We need the outer wall of the bracket that carries a crawler's hydraulic drive; 400 a year. Measure from the sprocket's axis and the track's centre plane.

Two upright plates share one outline: a 136 mm radius round the rear, then straight flanks that close in by 17 degrees towards the front. One plate lies 106 to 118.7 mm inboard and is cut off 30 mm behind the axis; the other lies 138.5 to 157.6 mm inboard and is whole. Your part joins their edges, and ends on a flat upright plate 236.9 mm ahead of the axis, which is braced from the front and reaches 192 mm inboard.

The track pulls forward with up to 53.3 kN in its centre plane. The track's inside passes 187 mm from the axis, so stay within 165 mm of it round the rear, and between 95 and 192 mm inboard. Stones and mud strike it from below.

The pull lies well outside the bracket, so this wall has to work as part of a box. Its two legs alone would see 53.3 kN × 143 mm / (2 × 9.53 × 86² / 6 mm³) = 324 MPa in bending, plus 33 MPa direct: about the yield of S355. Welded to both plates and to the braced front plate, I estimate 215 MPa, still to be tested.

I take a strip of S355, 9.53 mm thick and 86 mm wide, cut by laser and rolled once to a 136 mm inside radius. One bend radius and two straight legs need no special tool. The strip lies from 100 to 186 mm inboard, so it overlaps both plates and leaves a ledge for fillet welds: 6 mm at the outer plate and 28 mm at the inner.

Each leg is 203 mm long and cut square. Because it meets the front plate at 17 degrees, its outer corner touches while the inner one stands 2.8 mm off, which opens a gap for the weld. Round the rear it reaches 145.5 mm from the axis, 41 mm short of the track.

The model, in CadQuery:

```python
"""Motor guard: a strip rolled round the edges of the two upright plates.

The origin is on the sprocket's axis, with x to the rear and z along the axis.
z = 0 is the middle of the strip's width, 143 mm inboard of the track's centre plane.
"""

from math import cos, radians, sin
import cadquery as cq

PITCH, LINKS, TEETH = 65, 66, 19
CENTRES = (LINKS - TEETH) * PITCH / 2
SPROCKET_X = CENTRES / 2
PLATE = 9.53
END_T = 15.88
REAR_X = 511
MOTOR_PLATE_R = 136
GUARD_SLOPE = 17
MOTOR_REACH = SPROCKET_X - REAR_X - END_T
GUARD_W = 86
GUARD_LEG = (MOTOR_REACH - (MOTOR_PLATE_R + PLATE) * sin(radians(GUARD_SLOPE))) / cos(radians(GUARD_SLOPE))


def polar(r, angle):
    return r * cos(radians(angle)), r * sin(radians(angle))


inner_x, inner_y = polar(MOTOR_PLATE_R, 90 + GUARD_SLOPE)
outer_x, outer_y = polar(MOTOR_PLATE_R + PLATE, 90 + GUARD_SLOPE)
back, down = polar(GUARD_LEG, GUARD_SLOPE)

result = (
    cq.Workplane("XY")
    .moveTo(outer_x - back, outer_y - down)
    .lineTo(outer_x, outer_y)
    .threePointArc((MOTOR_PLATE_R + PLATE, 0), (outer_x, -outer_y))
    .lineTo(outer_x - back, down - outer_y)
    .lineTo(inner_x - back, down - inner_y)
    .lineTo(inner_x, -inner_y)
    .threePointArc((MOTOR_PLATE_R, 0), (inner_x, inner_y))
    .lineTo(inner_x - back, inner_y - down)
    .close()
    .extrude(GUARD_W / 2, both=True)
)
```
